This part closes a micro servo's case from below, backs its electrics and holds its lead. Sizes in mm; base z = 0, seam z = 5.2, case centre x = y = 0.
- It passes through a 23.5 x 12.7 opening.
- Case above: outside 22.8 x 12.2. Two rebates 11.15 long, 0.5 wide and 0.75 high, centred at x = 2, run outward from y = ±4.9.
- Motor, axis x = -6.3: 10 across, 8 over its flats (facing ±x), down to z = 2.5. Its 3.6 tail ends at z = 1.5, its terminals at z = 1.3. It must not slide down.
- Circuit board: 11.3 x 9.6, centre x = 4.65, underside z = 5.2, pushed down by the sensor on it.
- Lead: three 1.1 cores side by side, leaving at +x just under the seam. It gets tugged.
- Four 1 mm screws at (±10.05, ±4.75), heads 1.9 x 0.55, which must not stand below the base.
- 500,000 a year.

A shallow ABS tray, moulded with its open side at the parting line, does all of this in one piece.

The floor is 1.0 mm. The screw heads sink into corner recesses 0.7 deep, 0.15 more than they need, and the floor steps up over each recess so that it stays 1.0 thick under the clamping load.

The motor is wider than the space between the 1.2 mm side walls. I hollow them to clear it by 0.1, which leaves 1.0. A low round rest stands 0.15 under its tail, so the motor can slip no further than that and never keeps the case from closing.

Four ribs reach the seam and carry the board by its long edges. Two tongues, 0.45 thick, locate the cover with 0.05 to spare.

The lead's notch is 3.5 x 1.1 for cores that measure 3.3 x 1.1. A 0.2 high rib across it bites into the insulation and takes the tug before the solder does.

CAD program (FreeCAD, mm):

```python
"""Bottom cover. z = 0 is the base."""

import math

import FreeCAD as App
import Part
from FreeCAD import Vector

LENGTH, WIDTH, CORNER_R, EDGE_R = 22.8, 12.2, 0.5, 0.2
WALL, SIDE_WALL, DRAFT = 1.0, 1.2, 0.5
LOW_SEAM = 5.2
HIGH_SEAM = 15.5
EAR_PITCH = 28
EAR_TO_OUTPUT = 8.6
RECESS, RECESS_DEEP = 2.5, 0.7  # corner recesses for the screw heads
SCREW_INSET, SCREW_BOSS_R = 1.35, 1.3
SCREW_HOLE = 1.1
LIP_T = 0.6
LIP_PLAY = 0.05
TONGUE_X, TONGUE_L, TONGUE_T, TONGUE_H = 2, 11, 0.45, 0.6  # two tongues locate the bottom cover
LEAD_IN, INSIDE_R, PLAY = 0.15, 0.3, 0.15
STAGES = [
    (0.3, 7, 31, 0.7, 20, 5.7),
    (0.25, 9, 40, 1.0, 25, 6),
    (0.35, 8, 26, 2.0, 25, 6),
    (0.4, 7, 22, 4.4, 20, 6),
]
CENTRES = [centres for *_, centres in STAGES]
OUTPUT_X = EAR_PITCH / 2 - EAR_TO_OUTPUT
PIN_X = OUTPUT_X - CENTRES[3]
MOTOR_X = PIN_X - CENTRES[0]
MOTOR_D = 10
MOTOR_FLATS = 8
MOTOR_L = 12
MOTOR_TAIL_D = 3.6
MOTOR_TAIL_H = 1
DECK_UNDER = HIGH_SEAM - WALL
MOTOR_PLAY = 0.1  # round it in the bottom cover, which shuts it in
RIB_X, RIB_T, RIB_Y = (1.2, 7.7), 0.7, 4.3  # ribs that trap the board
LEAD_D, NOTCH_W = 1.1, 3.5
PINCH_W, PINCH_H = 0.6, 0.2  # a rib in the notch bites into the insulation
SCREW_X, SCREW_Y = LENGTH / 2 - SCREW_INSET, WIDTH / 2 - SCREW_INSET
CORNERS = [(1, 1), (-1, 1), (-1, -1), (1, -1)]  # counterclockwise
SCREWS = [(i * SCREW_X, j * SCREW_Y) for i, j in CORNERS]


def edges_at(shape, z):
    return [e for e in shape.Edges if all(abs(v.Z - z) < 1e-3 for v in e.Vertexes)]


def draft_inset(height):
    """How far a drafted wall leans in over a height."""
    return height * math.tan(math.radians(DRAFT))


def arc(centre, r, start, end):
    """The short arc round centre, from the direction start to the direction end."""
    a, b = Vector(start).normalize(), Vector(end).normalize()
    return Part.Arc(centre + a * r, centre + (a + b).normalize() * r, centre + b * r)


def closed_wire(arcs):
    """Arcs in order, joined by straight lines where they do not touch."""
    edges = []
    for a, b in zip(arcs, arcs[1:] + arcs[:1]):
        edges.append(a.toShape())
        if a.EndPoint.distanceToPoint(b.StartPoint) > 1e-6:
            edges.append(Part.LineSegment(a.EndPoint, b.StartPoint).toShape())
    return Part.Wire(edges)


def rectangle(length, width, z, x=0, y=0):
    return Part.makePlane(length, width, Vector(x - length / 2, y - width / 2, z)).OuterWire


def rounded_rectangle(length, width, r, z):
    arcs = []
    for i, j in CORNERS:
        start, end = [Vector(i, 0, 0), Vector(0, j, 0)][:: i * j]
        arcs.append(arc(Vector(i * (length / 2 - r), j * (width / 2 - r), z), r, start, end))
    return closed_wire(arcs)


def room_outline(z, inset=0):
    """The inside of a shell, round its four screw bosses."""
    half_x, half_y = LENGTH / 2 - WALL - inset, WIDTH / 2 - SIDE_WALL - inset
    boss_r, r = SCREW_BOSS_R + inset, INSIDE_R - inset
    reach = boss_r + r
    end_x, side_y = half_x - r, half_y - r
    end_y = SCREW_Y - math.sqrt(reach**2 - (SCREW_X - end_x) ** 2)
    side_x = SCREW_X - math.sqrt(reach**2 - (SCREW_Y - side_y) ** 2)
    arcs = []
    for i, j in CORNERS:
        boss = Vector(i * SCREW_X, j * SCREW_Y, z)
        fillets = [
            (Vector(i * end_x, j * end_y, z), Vector(i, 0, 0)),
            (Vector(i * side_x, j * side_y, z), Vector(0, j, 0)),
        ]
        (a, wall_a), (b, wall_b) = fillets[:: i * j]
        arcs += [
            arc(a, r, wall_a, boss - a),
            arc(boss, boss_r, a - boss, b - boss),
            arc(b, r, boss - b, wall_b),
        ]
    return closed_wire(arcs)


def motor_room(floor, top, play, x):
    """A drafted pocket for the motor, round with two flats."""
    low = play - draft_inset(top - floor)
    barrel = Part.makeCone(MOTOR_D / 2 + low, MOTOR_D / 2 + play, top - floor, Vector(x, 0, floor))
    flats = Part.makeLoft(
        [
            rectangle(MOTOR_FLATS + 2 * low, 2 * MOTOR_D, floor, x),
            rectangle(MOTOR_FLATS + 2 * play, 2 * MOTOR_D, top, x),
        ],
        True,
        True,
    )
    return barrel.common(flats)


def board_ribs(z, top):
    inset = draft_inset(top - z)
    ribs = []
    for x in RIB_X:
        for side in (-1, 1):
            y = side * (RIB_Y + WALL / 2)
            low = rectangle(RIB_T, WALL, z, x, y)
            high = rectangle(RIB_T - 2 * inset, WALL - 2 * inset, top, x, y)
            ribs.append(Part.makeLoft([low, high], True, True))
    return ribs


tail = DECK_UNDER - MOTOR_L - MOTOR_TAIL_H

inset = draft_inset(LOW_SEAM)
cover = Part.makeLoft(
    [
        rounded_rectangle(LENGTH - 2 * inset, WIDTH - 2 * inset, CORNER_R - inset, 0),
        rounded_rectangle(LENGTH, WIDTH, CORNER_R, LOW_SEAM),
    ],
    True,
    True,
)
cover = cover.makeFillet(EDGE_R, edges_at(cover, 0))
room = Part.makeLoft([room_outline(WALL, draft_inset(LOW_SEAM - WALL)), room_outline(LOW_SEAM)], True, True)
room = room.makeFillet(EDGE_R, edges_at(room, WALL))
cover = cover.cut(room)

# Corner recesses, with the floor raised over them
step_size = 2 * (RECESS + RECESS_DEEP)
step = Part.Face(rounded_rectangle(step_size, step_size, SCREW_INSET + RECESS_DEEP, WALL))
step = step.extrude(Vector(0, 0, RECESS_DEEP))
recess = Part.Face(rounded_rectangle(2 * RECESS, 2 * RECESS, SCREW_INSET, 0))
recess = recess.extrude(Vector(0, 0, RECESS_DEEP))
within = Part.makeBox(LENGTH - WALL, WIDTH - WALL, LOW_SEAM, Vector(-(LENGTH - WALL) / 2, -(WIDTH - WALL) / 2, 0))
grid = [Vector(i * LENGTH / 2, j * WIDTH / 2, 0) for i, j in CORNERS]
cover = cover.fuse([step.translated(p).common(within) for p in grid]).removeSplitter()
cover = cover.cut([recess.translated(p) for p in grid])
for x, y in SCREWS:
    cover = cover.cut(Part.makeCylinder(SCREW_HOLE / 2, LOW_SEAM, Vector(x, y, 0)))
    cover = cover.cut(Part.makeCone(SCREW_HOLE / 2 + LEAD_IN, SCREW_HOLE / 2, LEAD_IN, Vector(x, y, RECESS_DEEP)))

# Room and rest for the motor, ribs under the board, tongues
cover = cover.cut(motor_room(tail + MOTOR_TAIL_H / 2, LOW_SEAM, MOTOR_PLAY, MOTOR_X))
rest_at = Vector(MOTOR_X, 0, WALL)
rest = Part.makeCylinder(MOTOR_TAIL_D / 2, tail - PLAY - WALL, rest_at)
rest = rest.cut(Part.makeCylinder(MOTOR_TAIL_D / 2 - LIP_T, tail, rest_at))
cover = cover.fuse([rest] + board_ribs(WALL, LOW_SEAM)).removeSplitter()
tongues = []
for side in (-1, 1):
    y = side * (WIDTH / 2 - SIDE_WALL + TONGUE_T / 2)
    tongue = Part.makeBox(TONGUE_L, TONGUE_T, TONGUE_H, Vector(TONGUE_X - TONGUE_L / 2, y - TONGUE_T / 2, LOW_SEAM))
    top_edges = edges_at(tongue, LOW_SEAM + TONGUE_H)
    outer = [e for e in top_edges if abs(e.CenterOfMass.y) > WIDTH / 2 - SIDE_WALL + LIP_PLAY]
    tongues.append(tongue.makeChamfer(LEAD_IN, outer))
cover = cover.fuse(tongues).removeSplitter()

# The notch that pinches the lead
notch = Part.makeBox(3 * WALL, NOTCH_W, LEAD_D, Vector(LENGTH / 2 - 1.5 * WALL, -NOTCH_W / 2, LOW_SEAM - LEAD_D))
cover = cover.cut(notch)
pinch_x, pinch_z = (LENGTH - WALL) / 2, LOW_SEAM - LEAD_D
pinch_top = PINCH_W / 2 - PINCH_H / math.tan(math.radians(60))
profile = [
    Vector(pinch_x - PINCH_W / 2, -NOTCH_W / 2, pinch_z),
    Vector(pinch_x + PINCH_W / 2, -NOTCH_W / 2, pinch_z),
    Vector(pinch_x + pinch_top, -NOTCH_W / 2, pinch_z + PINCH_H),
    Vector(pinch_x - pinch_top, -NOTCH_W / 2, pinch_z + PINCH_H),
]
pinch = Part.Face(Part.makePolygon(profile + profile[:1])).extrude(Vector(0, NOTCH_W, 0))
cover = cover.fuse(pinch).removeSplitter()

result = cover
Part.show(result)
```
